This cup lifts paper, film and flat bags from above, and it goes on a thick stem that we can't change. The stem is 14 mm across with a 15.5 mm barb, and reaches 15 mm down from its seat face. Measured from that face, the relaxed sealing edge may be no more than 25 mm away.

- Holding force: 19 N at −0.6 bar
- Free patch of work: 35 mm across
- Air passage: at least 3 mm clear, also used for the release puff
- Misalignment: up to 5°

A thin sheet must lie flat under suction without closing off the air. Operators pull worn cups off by hand. The air is dry, oil-free and at 10 to 40 °C, and later printing rules out any residue. Yearly need is 100,000, with a making cost below €0.60.

The thick stem sets the neck. An 11.2 mm socket stretches by 25% on it, to seal and grip without a clamp. With a 15.6 mm neck, the wall is 2.2 mm. Under 19 N it carries 0.2 MPa (19 N over 93 mm²), which is little for rubber. The socket is 15.7 mm deep, so that the neck can meet the seat face before the stem bottoms.

I press the cup in one piece from natural rubber, 40 Shore A. It is soft, cheap and free of silicone.

Pressure on the 22.2 mm floor alone gives 23 N. Round it, a 0.8 mm lip seals at 30 mm and thins to a 0.4 mm edge. Three rings of four ribs, 0.5 mm high, stop the sheet after a 2 mm stroke. Staggered gaps of 2.6 mm keep air flowing to the 6.4 mm hole. The height comes to 22.2 mm.

The part in CadQuery (millimetres):

```python
"""Cup 30."""

from math import atan2, cos, sin, tan
import cadquery as cq

RIBS = 4  # supports in each ring; neighbouring rings are staggered by half a pitch
RIB_CORNER = 0.35  # corner radius of a curved rib, as a share of its width
LEAST_WALL = 0.8
NECK_EDGE_R = 0.3
LEAD_IN_R = 0.3  # at the socket's mouth, for the fitting's barb

# The sizes of the cup. Its axis is z, and its lip stands on z = 0.
seal_d = 30
height = 22.2
stroke = 2  # lip plane to rib tips
lip_wall = LEAST_WALL  # thickness where the lip leaves the floor
lip_edge = 0.4  # thickness at the sealing edge
lip_taper = 0.9  # the lip thins to its edge over this length only, so that it fills
floor_d = 22.2
floor_t = 1.5
hole_d = 6.4
neck_d = 15.6
root_r = 1
socket_d = 11.2  # grips a G1/4 fitting's stem, 14 across and 15 long with a barb of 15.5
socket_depth = 15.7
ring_ds = (19.6, 15.3, 11)  # centre lines of the rings of curved ribs, from the lip inward
rib_w = 1.2
rib_h = 0.5
rib_gap = 2.6
lip_blend_r = 2  # blends the taper into the lip's straight back

floor_z = stroke + rib_h
back_z = floor_z + floor_t
step_z = height - socket_depth
slope = atan2(floor_z, (seal_d - floor_d) / 2)
back_r = floor_d / 2 + lip_wall / sin(slope) - floor_t / tan(slope)


def lip_point(along, above):
    """Radius and height of a point so far up the sealing cone from its edge, and so far into the rubber."""
    return seal_d / 2 - along * cos(slope) + above * sin(slope), along * sin(slope) + above * cos(slope)


rim = lip_point(0, lip_edge)
lip_crown = lip_point(lip_taper, lip_wall)
root = (neck_d / 2, back_z)
neck_edge = (neck_d / 2, height)
mouth = (socket_d / 2, height)

# Lip, floor and neck, with the stepped air passage
profile = cq.Sketch().polygon([
    (hole_d / 2, floor_z),
    (floor_d / 2, floor_z),
    (seal_d / 2, 0),
    rim,
    lip_crown,
    (back_r, back_z),
    root,
    neck_edge,
    mouth,
    (socket_d / 2, step_z),
    (hole_d / 2, step_z),
    (hole_d / 2, floor_z),
])
for (r, z), corner_r in (
    (lip_crown, lip_blend_r),
    (root, root_r),
    (neck_edge, NECK_EDGE_R),
    (mouth, LEAD_IN_R),
):
    profile = profile.reset().vertices(cq.selectors.NearestToPointSelector((r, z, 0))).fillet(corner_r)
profile.reset()

cup = cq.Workplane("XZ").placeSketch(profile).revolve(360, (0, 0, 0), (0, 1, 0))

# Broken rings carry the sheet; their gaps lead the air to the hole
for ring, ring_d in enumerate(ring_ds):
    ribs = (
        cq.Workplane("XY", origin=(0, 0, stroke))
        .circle((ring_d + rib_w) / 2)
        .circle((ring_d - rib_w) / 2)
        .extrude(rib_h)
        .polarArray(ring_d / 2, 0, 360, RIBS)
        .rect(2 * rib_w, rib_gap)
        .cutBlind(rib_h)
        .edges("|Z")
        .fillet(RIB_CORNER * rib_w)
        .rotate((0, 0, 0), (0, 0, 1), ring * 180 / RIBS)
    )
    cup = cup.union(ribs)

result = cup
```
